- Housing of a benchtop rotator's drive, with controls on top.
- Datum: centre of the bottom rim; -x faces the load, +y is the rear, z up.
- Tray below: outline 98 x 87 mm, corners R15, a 9 mm wide notch at the front. Two screws enter its lugs from the rear at x = -24 and 20, z = 4.
- Motor bracket: upright face at x = -44.8; a 14 mm coupling on the axis at z = 77.5. Four standoffs, 4.2 mm across, stand 2 mm out of it on a 31 mm square; M3 screws and 7 mm washers tighten on them. Gearbox top at z = 92.5.
- Top: bonded window 82 x 71 x 1.5 mm, R8. Below it a board with screws on 61 x 55 mm, foam touch pads 10 mm high free, to be squeezed by a quarter, and a 27 x 25 mm display centred at y = 9.5.
- Rear: snap-in switch, cut-out 19.2 x 12.9 mm, at x = 20, z = 42; 8 mm jack at x = -6. Air for the electronics.
- Drips and 70% ethanol on top. 1,000 a year.

A closed top, bosses and many openings in one piece call for moulding, here in ABS with 2.5 mm walls and 1 degree of draft. The load side and rear need side cores.

The shell is 116.5 mm high. That leaves about 9 mm between the gearbox and the board's screws. The window drops into a recess with 0.2 mm of play, over a 2 mm top that is cut only for the display, so the touch pads work through solid plastic. Four 7.5 mm bosses hold the board and squeeze the pads.

The bracket is upright but the wall leans with its draft, so inner pads, up to 0.7 mm thick, give it a true face. The standoffs pass through 5.4 mm holes with 0.6 mm of float. The seats there are 1.9 mm thick, under the standoffs' 2 mm, so the screws tighten on metal. The coupling has a plain 16 mm hole with no seal. Nine slots at the rear let air through. The crown is stepped in by 2.5 mm, and a flared groove runs up the front.

CAD program (build123d, mm):

```python
"""Shell."""

from build123d import *

BASE_TOP = 10
AXIS_Z = BASE_TOP + 83
PILOT = 2.4
UNIT_X, UNIT_L, UNIT_W, UNIT_R, WALL, DRAFT = 146, 98, 87, 15, 2.5, 1
TRAY_H, JACKET_H, SHELL_H, STEP = 5.5, 112.5, 116.5, 2.5
GROOVE_FOOT, GROOVE_HEAD, GROOVE_FLARE = 9, 16, 7
LENS_L, LENS_W, LENS_R, LENS_T, LENS_PLAY = 82, 71, 8, 1.5, 0.2
DIGITS_Y = 9.5
DIGITS_WINDOW = (27, 25)
RIM_Z = BASE_TOP + TRAY_H
SHAFT_Z, SHAFT_HOLE, MOUNT_PITCH = AXIS_Z - RIM_Z, 16, 31
SIDE_HOLE, SIDE_SEAT_D, SIDE_SEAT_T = 5.4, 8.4, 1.9  # the side screws tighten on standoffs, round which the wall floats by 0.6
TOP_WALL, INSIDE_R = 2, 0.8
CEILING = SHELL_H - LENS_T - TOP_WALL
BOSS_D = 6
BOSS_H = 7.5
BOSS_HOLE_L = 8.5
BOARD_HOLE = 3.2
PANEL_HOLES = (61, 55)
SWITCH_X, JACK_X, INLET_Z, SWITCH_HOLE, JACK_HOLE = 20, -6, 42, (19.2, 12.9), 8.2
VENT_SIZE, VENT_PITCH, VENTS, VENT_Z = (14, 2), 5, 9, 21  # for air and the buzzer
LUG_XS = (-24, 20)
LUG_Z = 4
BRACKET_X = UNIT_X - 44.8  # the bracket's face, against the shell's pads
UP = (Align.CENTER, Align.CENTER, Align.MIN)


def rod(d, z0, z1, mode=Mode.ADD):
    with Locations((0, 0, z0)):
        return Cylinder(d / 2, z1 - z0, align=UP, mode=mode)


def drafted(inset, height):
    """The housing's outline, inset and drawn up from the rim with its draft."""
    with BuildPart() as block:
        with BuildSketch():
            RectangleRounded(UNIT_L - 2 * inset, UNIT_W - 2 * inset, UNIT_R - inset)
        extrude(amount=height, taper=DRAFT)
    return block.part


def groove(wider):
    """The front groove, which flares into the step round the crown."""
    foot, head = GROOVE_FOOT / 2 + wider, GROOVE_HEAD / 2 + wider
    with BuildPart() as cutter:
        with BuildSketch(Plane.XZ.offset(UNIT_W / 4)) as outline:
            Polygon((0, 0), (foot, 0), (head, JACKET_H - wider), (25, JACKET_H - wider), (25, SHELL_H), (0, SHELL_H), align=None)
            fillet(outline.vertices().sort_by_distance((head, JACKET_H))[0], GROOVE_FLARE - wider)
            mirror(about=Plane.YZ)
        extrude(amount=UNIT_W / 2)
    return cutter.part


def shell_outside():
    with BuildPart() as crown:
        add(drafted(STEP, SHELL_H))
        fillet(crown.edges().group_by(Axis.Z)[-1], STEP)
    with BuildPart() as outside:
        add(drafted(0, JACKET_H))
        add(groove(0), mode=Mode.SUBTRACT)
        skin = outside.faces().filter_by(lambda f: 0.005 < f.normal_at().Z < 0.02)
        fillet([e for f in skin for e in f.edges() if e.center().Z > 1 and sum(e in g.edges() for g in skin) == 1], 1.8)
        add(crown.part)
        with BuildSketch(Plane.XY.offset(SHELL_H)):
            RectangleRounded(LENS_L + 2 * LENS_PLAY, LENS_W + 2 * LENS_PLAY, LENS_R + LENS_PLAY)
        extrude(amount=-LENS_T, mode=Mode.SUBTRACT)
    return outside.part


def shell_room():
    with BuildPart() as room:
        add(drafted(WALL, JACKET_H - WALL))
        add(groove(WALL), mode=Mode.SUBTRACT)
        fillet(room.edges().group_by(Axis.Z)[-1], INSIDE_R)
        add(drafted(WALL + STEP, CEILING))
        with BuildSketch(Plane.XY.offset(CEILING - BOSS_H)), GridLocations(*PANEL_HOLES, 2, 2):
            Circle(BOSS_D / 2)
        extrude(amount=BOSS_H, taper=-1, mode=Mode.SUBTRACT)
        fillet(room.edges().group_by(Axis.Z)[-1], INSIDE_R)
        with Locations((0, DIGITS_Y, CEILING)):
            Box(*DIGITS_WINDOW, TOP_WALL, align=UP)
        with BuildSketch(Plane.XY.offset(CEILING - BOSS_H)), GridLocations(*PANEL_HOLES, 2, 2):
            Circle(PILOT / 2)
        extrude(amount=BOSS_HOLE_L, taper=0.6)
        with Locations((BRACKET_X - UNIT_X, 0, SHAFT_Z - MOUNT_PITCH / 2 - 5)), GridLocations(0, MOUNT_PITCH, 1, 2):
            Box(WALL, 10, MOUNT_PITCH + 9, align=(Align.MAX, Align.CENTER, Align.MIN), mode=Mode.SUBTRACT)
    return room.part


def side_holes():
    with BuildPart() as pins:
        with Locations(Plane.YZ.offset(BRACKET_X - UNIT_X)), Locations((0, SHAFT_Z)):
            rod(SHAFT_HOLE, -5, 1)
            with GridLocations(MOUNT_PITCH, MOUNT_PITCH, 2, 2):
                rod(SIDE_HOLE, -5, 1)
                rod(SIDE_SEAT_D, -5, -SIDE_SEAT_T)
    return pins.part


def rear_holes():
    with BuildPart() as pins:
        with BuildSketch(Plane.XZ.offset(-UNIT_W / 2 - 1)):
            with Locations((SWITCH_X, INLET_Z)):
                Rectangle(*SWITCH_HOLE)
            with Locations((JACK_X, INLET_Z)):
                Circle(JACK_HOLE / 2)
            with Locations((0, VENT_Z)), GridLocations(VENT_PITCH, 0, VENTS, 1):
                SlotOverall(*VENT_SIZE, rotation=90)
            with Locations([(x, LUG_Z) for x in LUG_XS]):
                Circle(BOARD_HOLE / 2)
        extrude(amount=6)
    return pins.part


with BuildPart() as shell:
    add(shell_outside())
    add([shell_room(), side_holes(), rear_holes()], mode=Mode.SUBTRACT)

result = shell.part
```
